- Finger cap for a key on a toy's controller.
- Datum: the circuit board's top face, on the key's axis.
- Under it stands a tactile switch: plunger 3.5 mm across, top at 11.0 mm, body up to 3.7. It clicks at 1.6 N after 0.25 mm.
- The cover above has its underside at 8.7, its top face at 10.9, and a 6.4 mm hole.
- The next key's axis is 9.5 mm away.
- The cap must be easy to find with a fingertip, must not bind in the hole, and must not come out even if a child picks at it.
- It goes on before the cover is fitted.
- 100,000 a year.

The cap is pressed on the plunger and trapped by the cover. A blind bore of 3.47 mm, 0.03 under the plunger, grips it over 3.8 mm of length and bottoms on its top. If that grip fails, a flange 7.6 across still can't pass the 6.4 hole. It lies 0.5 below the cover, so it never preloads the switch, and leaves 1.9 to the next key's flange.

Above the flange the cap is 5.6 mm across, 0.4 clear of the hole all round. It stands 1.3 above the cover and still 1 mm when pressed, so a finger finds it and can work it without going into the hole. The top edge is rounded by 0.4.

ABS suits the light press fit. The mould parts under the flange and is gated there, out of sight. The roof over the plunger is 1.2 thick.

The part in build123d (millimetres):

```python
"""Button. Pressed on the plunger of a tactile switch; its flange keeps it under the cover. z = 0 is the board's top."""

import math
from build123d import *

LEAD_IN = 0.4
DRAFT = 1
BOX_WALL = 2.2
BOX_H = 18.5
BOARD_T = 1.6
BOARD_Z = 6
BUTTON_D = 5.6
BUTTON_FLANGE = 7.6
BUTTON_WALL = 1
BUTTON_PROUD = 1.3
GRIP = 0.03
FLANGE_FLOAT = 0.5
TACT_SWITCH_H = 11  # height of the plunger's top over the board
TACT_SWITCH_BUTTON = 3.5  # plunger diameter
BASE = (Align.CENTER, Align.CENTER, Align.MIN)


def slope(degrees):
    return math.tan(math.radians(degrees))


def tapered(places, d, start, end, draft=DRAFT / 2):
    """Round bosses or core pins of diameter d at height end, growing toward height start."""
    with BuildPart() as part:
        with Locations(*[(x, y, min(start, end)) for x, y in places]):
            radii = (d / 2 + abs(end - start) * slope(draft), d / 2)
            Cone(*(radii if start < end else radii[::-1]), abs(end - start), align=BASE)
    return part.part


BOARD_TOP = BOARD_Z + BOARD_T
BOX_CEILING = BOX_H - BOX_WALL

flange = BOX_CEILING - BOARD_TOP - BUTTON_WALL - FLANGE_FLOAT
with BuildPart() as part:
    with Locations((0, 0, flange)):
        Cylinder(BUTTON_FLANGE / 2, BUTTON_WALL, align=BASE)
    add(tapered([(0, 0)], BUTTON_D, flange + BUTTON_WALL, BOX_H + BUTTON_PROUD - BOARD_TOP))
    fillet(part.edges().sort_by(Axis.Z)[-1], LEAD_IN)
    Cylinder((TACT_SWITCH_BUTTON - GRIP) / 2, TACT_SWITCH_H, align=BASE, mode=Mode.SUBTRACT)

result = part.part
```
